On a model helicopter's tail rotor, a sliding bush on the shaft changes the pitch of both blades. This part joins the bush to two short links.

- Bush: brass, 6.97 mm outside, turning with the shaft at 10,600 rpm. The part is fixed to its outer 7 mm and ends flush with it.
- Next to it on the bush is a ball bearing whose inner ring is 8.3 mm across. The part presses on that ring only.
- Links: one on each side of the shaft's axis, on pivot sleeves whose inner ends are 3.8 mm from it. Their M2 screws stand 11 mm from the axis, at opposite ends, and 4.5 mm from the bearing's face.
- Push or pull: up to 67 N in all, shared by the links.
- It must be balanced.
- 300 a year.

At 10,600 rpm the part has to be small and symmetric, so it is a straight bar through the shaft's axis, the same at both ends.

The bar is 7.6 mm wide, which puts its flanks against the links' sleeves, and 28 mm long, which leaves 3 mm beyond each pivot. It is 5 mm thick. An M2 thread runs right through each end, so either flank can take the pivot.

In the middle it swells to 10.6 mm, for 1.8 mm of wall round the 7 mm bore. A boss 8.3 mm across and 2 mm high meets the bearing's inner ring and keeps the bar off the outer one. Bar and boss give 7 mm of bonded length on the bush.

Each link pulls with 67/2 = 34 N, which is light work for 6061. The part is milled from bar, with the bore and boss cut in one clamping.

CAD program (CadQuery, mm):

```python
"""Yoke. The shaft's axis is z, and the bar lies along y. z = 0 is the plane of the pivots; the boss meets the bearing's face at z = -4.5."""

import cadquery as cq

SIDES = (-1, 1)  # the bar's two ends
slider_bearing = (7, 11, 3)
tail_grip_z = (7, 46)
tail_arm = 11
link_sleeve_l = 3.2
yoke_t = 5
yoke_boss = 2
yoke_half = tail_grip_z[0] - link_sleeve_l


def blend(body, d, radius=1.6):
    """Rounds the inside corners in which arms and lugs leave a circle about the origin."""
    corners = body.edges("|Z").filter(
        lambda e: abs((e.Center().x ** 2 + e.Center().y ** 2) ** 0.5 - d / 2) < 0.001 and abs(e.Center().y) > 0.001
    )
    return corners.fillet(radius)


boss_d = 10.6
bar = cq.Workplane("XY").box(2 * yoke_half, 2 * tail_arm + 6, yoke_t).edges("|Z").fillet(0.8)
body = cq.Workplane("XY").circle(boss_d / 2).extrude(yoke_t / 2, both=True).union(bar)
body = blend(body, boss_d)

boss = cq.Workplane("XY", origin=(0, 0, -yoke_t / 2 - yoke_boss)).circle(4.15).extrude(yoke_boss)
pivots = (
    cq.Workplane("YZ")
    .pushPoints([(side * tail_arm, 0) for side in SIDES])
    .circle(1)
    .extrude(yoke_half, both=True)
)

result = (
    body.union(boss)
    .faces("<Z")
    .workplane(origin=(0, 0, 0))
    .hole(slider_bearing[0])
    .faces("<Z")
    .edges(cq.selectors.RadiusNthSelector(0))
    .chamfer(0.2)
    .cut(pivots)
)
```
